A motor above a water tank drives a pump below it, and this part holds the two in line round a 17 mm shaft. Its top meets the underside of a 1.5 mm steel floor with a 55.4 mm hole; through that hole comes the motor's spigot, 50 mm across and 2.5 mm long from the floor's upper side. The motor has four M5 holes on a 65 mm circle. Below, 141 mm from the floor's underside, the pump's cover takes fixings at four points on a 102 mm circle, each 7.5° from an M5 hole, and its centring ribs, 83.9 mm across, stand 3 mm inside this part. The top must pass an 86 mm opening; a riser limits the lower end to 63 mm radius. The pump pushes sideways with up to 45 N, 24 mm below the lower face, and twists with 0.6 N m. Water stands up to 55 mm above that face, and vapour must not collect under the motor. 4,000 a year.

The alignment decides the shape: an upturned cup whose two centring bores are formed by one core, so they stay in line. The upper bore has about 0.1 mm of clearance on the spigot's radius, in a low collar that rises through the floor's hole. The lower bore, 84 mm, fits over the pump's ribs.

Glass-filled polypropylene is stiff enough and stands in water. The side load gives 45 x 165 = 7,400 N mm at the top, which is about 0.5 MPa in the plain 3 mm wall. Creep under the screws is the greater risk, so the top has four 7 mm holes for steel sleeves that take the clamping force.

The lower flange, 116 mm across, has four bosses for tapping screws from below. Two 12 mm breather holes sit 116 mm above the lower face, well over the water. They lie across the draw and are drilled after moulding.

The part in build123d (millimetres):

```python
"""Column."""

from math import cos, radians, sin
from build123d import *

WALL = 3  # of the large mouldings
TANK_H = 236
FIELD = TANK_H + WALL
SHEET = 1.5
SPIGOT = 50
MOTOR_PCD = 65
COVER_Z = 82
POST_R = 51
POST_H = 16
POST_ANGLE = 67.5
COLUMN_R, COLUMN_TOP, COLUMN_H = 45, 42.5, FIELD - COVER_Z - POST_H
SLEEVE_D, SLEEVE_L, BREATHER_D, BREATHER_DROP = 7, 4, 12, 25
RISER_ANGLE = 30
UP = (Align.CENTER, Align.CENTER, Align.MIN)
CUT, FLIP = Mode.SUBTRACT, Rot(180, 0, 0)


def polar(r, angle):
    return r * cos(radians(angle)), r * sin(radians(angle))


POSTS = [polar(POST_R, POST_ANGLE + 90 * k) for k in range(4)]
BREATHERS = [Pos(0, 0, COLUMN_H - BREATHER_DROP) * Rot(0, turn, 0) for turn in (90, -90)]


def turned(*outline):
    """A solid of revolution about Z, from (radius, z) corners."""
    with BuildPart() as body:
        with BuildSketch(Plane.XZ):
            Polygon(*outline, align=None)
        revolve(axis=Axis.Z)
    return body.part


def pilot(screw, deep):
    """The cored hole for a tapping screw, downward from z = 0."""
    r = round(0.4 * screw + 0.05, 2)
    return turned((0, 0), (r, 0), (r - deep / 100, -deep), (0, -deep))


drilled = True

r, top, under = COLUMN_R, COLUMN_TOP, COLUMN_H - SLEEVE_L
with BuildPart() as column:  # an upturned cup; it seats on the steel floor, and its bore takes the motor's spigot
    add(turned((r - WALL, 0), (POST_R + 7, 0), (POST_R + 6.9, 4), (r + 1, 4), (r, 5), (top, COLUMN_H), (SPIGOT / 2 + 2.5, COLUMN_H), (SPIGOT / 2 + 2.5, COLUMN_H + SHEET - 0.2),
               (SPIGOT / 2 + 0.09, COLUMN_H + SHEET - 0.2), (SPIGOT / 2 + 0.15, under), (top - WALL - 1, under), (top - WALL, under - 1)))
    with Locations(*POSTS):
        Cone(4.6, 4.3, 14, align=UP)
        add(FLIP * pilot(4.2, 12), mode=CUT)
    with Locations((0, 0, COLUMN_H)), PolarLocations(MOTOR_PCD / 2, 4, 45 + RISER_ANGLE):  # for the steel sleeves that take the screws' load
        Cylinder(SLEEVE_D / 2, 10, mode=CUT)
    if drilled:
        with Locations(*BREATHERS):  # above the water, so that no vapour is trapped under the motor
            Cylinder(BREATHER_D / 2, r, align=UP, mode=CUT)

result = column.part
```
